- Housing of a right-angle vacuum valve between a plasma chamber and its pump; 200 a year.
- Datum: the lower (pump) flange's face and the vertical axis.
- Ports: two KF25 stubs, tube 28 outside and 24 bore, to be welded on. The lower one is on the axis. The side one (chamber) has its axis at height 50 and its flange face 50 from the vertical axis.
- Poppet: 34 across, 8 thick, with a rubber ring of about 28 mean diameter. It lands at height 36 and lifts 8.
- Bonnet: sits at height 78 with a spigot 35.9 across and 2 deep, sealed by a 39 x 2 O-ring. Four M4 screws on a 40 square tie it down against up to 360 N.
- The open valve must not throttle the 24 bore.
- Vacuum, traces of oxygen plasma, no lubricant.

The flow past the open poppet decides the inside. The port has an area of 452 mm². A plain 36 bore round the 34 poppet would leave only 110 mm², so an undercut of 46 runs from height 37 to 63 and gives 754 mm². The 36 bore remains below it as the seat's floor, and above it to centre the bonnet.

The body is milled from 316L, 58 square and 57 high. That leaves 6 mm of wall outside the undercut and over 3 mm between the undercut and the M4 threads, which are 16 deep.

Each port has a socket 28.1 across and 4 deep, which places its stub for TIG welding. The top face has the O-ring's groove, 1.52 deep for a 2 mm cord, so the ring is squeezed by 24% when the metal faces meet.

The model, in CadQuery:

```python
"""Valve body. The chamber lies on the side port, and the pump under the seat; an undercut leads the gas round the poppet."""

import cadquery as cq

PITCH = {3: 0.5, 4: 0.7, 5: 0.8, 6: 1, 8: 1.25, 10: 1.5}
WELD_FIT = 0.1
KF25 = (40, 26.2, 28, 24)
KF_LEG = 50
VALVE_TAP = (4, 16)
SOCKET = 4
GROOVE_WIDE, GROOVE_DEEP = 1.4, 0.76  # face grooves, in cords of their O-rings
VALVE_W = 58
VALVE_R = 3
VALVE_BORE = 36
VALVE_SEAT = 36
VALVE_TOP = 78
VALVE_FOOT = KF_LEG - VALVE_W / 2
VALVE_ROOM = (46, VALVE_SEAT + 1, KF_LEG + KF25[3] / 2 + 1)  # across, from, to: leaves 750 mm2 round the open poppet, for ports of 450
VALVE_SCREWS = (40, 40)
BODY_RING = (39, 2)


def groove_sizes(o_ring):
    """Inside, outside and depth of the face groove for an O-ring under vacuum, which lies on its inner wall."""
    bore, cord = o_ring
    return bore, bore + 2 * GROOVE_WIDE * cord, GROOVE_DEEP * cord


body = (
    cq.Workplane("XY", origin=(0, 0, VALVE_FOOT))
    .rect(VALVE_W, VALVE_W)
    .extrude(VALVE_TOP - VALVE_FOOT)
    .edges("|Z")
    .fillet(VALVE_R)
    .faces(">Z")
    .workplane(origin=(0, 0, 0))
    .hole(VALVE_BORE, VALVE_TOP - VALVE_SEAT)
)

across, low, high = VALVE_ROOM
room = cq.Workplane("XY", origin=(0, 0, low)).circle(across / 2).extrude(high - low)
body = body.cut(room)

# The pump port below and the chamber port at the side, each with a socket for its KF tube
for side in ("<Z", ">X"):
    body = (
        body.faces(side)
        .workplane(origin=(0, 0, KF_LEG))
        .cboreHole(KF25[3], KF25[2] + WELD_FIT, SOCKET, VALVE_W / 2)
    )

# Blind tapped holes; the core hole goes two pitches deeper
m, deep = VALVE_TAP
body = (
    body.faces(">Z")
    .workplane(origin=(0, 0, 0))
    .rarray(*VALVE_SCREWS, 2, 2)
    .cboreHole(m - PITCH[m], m, deep, deep + 2 * PITCH[m])
)

inside, outside, groove_deep = groove_sizes(BODY_RING)
body = (
    body.faces(">Z")
    .workplane(origin=(0, 0, 0))
    .circle(outside / 2)
    .circle(inside / 2)
    .cutBlind(-groove_deep)
)

result = body
```
